- This part adapts a tapered 600 A bushing to the straight bore of a sliding rubber housing. It insulates 16.2 kV to earth, with 140 kV impulses.
- Datum: the face of the bushing's collar. The cone in front is 52.1 mm at the datum, 39.9 mm at its tip and 81 mm long. The collar is 76 mm across and clear for 20 mm behind the datum.
- A metal contact, 61.5 mm across, is clamped on the cone's end face at 81 mm. It must bear on metal, not on this part, and it keeps this part from creeping off.
- The housing has a 57.5 mm bore and, at its mouth, a recess 91 mm across and 13.2 mm deep. The recess floor must stop 79.5 mm behind the contact's face.
- It is fitted by hand with grease and works under 2 m of water.
- 5,000 a year.

The part must seal on a cone inside and a cylinder outside, so it is moulded in insulating EPDM. The socket is 1.3 mm smaller than the cone and collar all along, and grips by stretch.

The contact's face is at 81 mm and the housing stops 79.5 mm behind it. That leaves a 1.5 mm web in front of the collar. The sleeve then ends flush with the cone, so the contact lands on metal.

The body is moulded 60.5 mm across and swells to about 61.5 mm on the cone. This matches the contact's rim and gives the housing 4 mm of grip. The flange is 92.5 mm across, 1.5 mm over the recess, and 18 mm long, so 4.8 mm stays outside the housing.

The mould parts and is gated at the flange, away from the cone and the cylinder that seal. Edges are rounded 1 mm, and the corner at the cone's foot 2 mm.

The model, in CadQuery:

```python
"""Bushing sleeve. Turns the bushing's cone (IEEE 386 figure 11, elbow D) into a cylinder for the housing.

x = 0 at the flange's front shoulder, 1.5 mm in front of the collar's face; +X points to the cone's tip.
"""

import cadquery as cq

CONE_TIP_D, CONE_FOOT_D, CONE_L, COLLAR_D = 39.9, 52.1, 81, 76
CONE_GRIP = 1.3  # the rubber is this much smaller across
SLEEVE_D, SLEEVE_L, FLANGE_D, FLANGE_L = 60.5, 79.5, 92.5, 18
FLANGE_WEB = CONE_L - SLEEVE_L  # seated on the collar, the sleeve ends flush with the bushing's current face


def half_section(*corners):
    """Sketch to revolve about X. A corner is (x, diameter, radius)."""
    points = [(x, d / 2) for x, d, _ in corners]
    sketch = cq.Sketch().polygon(points + points[:1])
    for x, d, radius in corners:
        sketch = sketch.reset().vertices(cq.selectors.NearestToPointSelector((x, d / 2, 0))).fillet(radius)
    return sketch.reset()


sleeve = (
    cq.Workplane("XY")
    .placeSketch(half_section(
        (-FLANGE_L, COLLAR_D - CONE_GRIP, 1), (-FLANGE_L, FLANGE_D, 1), (0, FLANGE_D, 1), (0, SLEEVE_D, 1),
        (SLEEVE_L, SLEEVE_D, 1), (SLEEVE_L, CONE_TIP_D - CONE_GRIP, 1),
        (-FLANGE_WEB, CONE_FOOT_D - CONE_GRIP, 2), (-FLANGE_WEB, COLLAR_D - CONE_GRIP, 1)))
    .revolve(360, (0, 0, 0), (1, 0, 0))
)

result = sleeve
```
